A thumb latch on a hand tool must swing freely yet stay where it is put. Your part is what it turns on.

Measure from the end of a bolt's shoulder, which is 6.35 mm in diameter with a 5 mm stem beyond it. A nut, 8 mm across flats, clamps your part against that shoulder. The latch is a plate 2 mm thick with a 6.4 mm hole. A wave washer, 6.4 × 11 × 0.5 mm, presses the latch outward against the nut. It must sit at a height of 0.7 mm however hard the nut is tightened.

The latch's inner face has to stand 2 to 2.5 mm from the shoulder, to pass over a neighbouring collar. 20,000 a year; rain and the odd drop of oil.

The nut's clamping force has to bypass the washer, so a solid sleeve takes it. The sleeve's length is the sum of what it spaces: a 1.5 mm flange, 0.7 mm for the washer and 2 mm for the latch, or 4.2 mm. The latch's inner face then stands 2.2 mm from the shoulder.

The barrel is 6.25 mm in diameter, which gives the latch 0.15 mm of clearance. The 5.1 mm bore slips over the stem and leaves a ring that seats on the shoulder. The flange is 12 mm across, so the 11 mm washer rests wholly on it.

It is turned from 42CrMo4 bar, bought hardened and tempered to yield at no less than 900 MPa, with barrel and flange cut in one set-up so that the length between them holds, then zinc plated. The bar cuts more slowly than free-cutting steel, but no heat treatment follows that could move the sizes.

The strong steel is there to keep the washer at 0.7 mm however hard the nut is tightened. The barrel has a section of only 10.2 mm². In free-cutting steel 11SMnPb30 it would yield at about 400 MPa, or 4 kN, while an M5 nut at the 5.5 N·m usual for a class 8.8 bolt pulls some 5.5 kN; the barrel would shorten and the latch bind. In 42CrMo4 it bears 9.2 kN, while the bolt's stem, with 14.2 mm² in its thread and a yield point of 640 MPa, gives way at 9.1 kN, and sooner while the nut twists it.

The part in OpenSCAD (millimetres):

```openscad
// Latch bush, of 42CrMo4 hardened and tempered to yield at no less than 900 MPa.

$fn = 96;

wave_gap = 0.7;  // the wave washer's fitted height
latch_sheet = 2;
// the link nut clamps the bush, whose length fixes the wave washer's squeeze
bush_bore = 5.1;
bush_d = 6.25;
flange_d = 12;
flange = 1.5;
bush = flange + wave_gap + latch_sheet;

eps = 0.01;

difference() {
    union() {
        cylinder(d = flange_d, h = flange);
        cylinder(d = bush_d, h = bush);
    }
    translate([0, 0, -eps])
        cylinder(d = bush_bore, h = bush + 2 * eps);
}
```
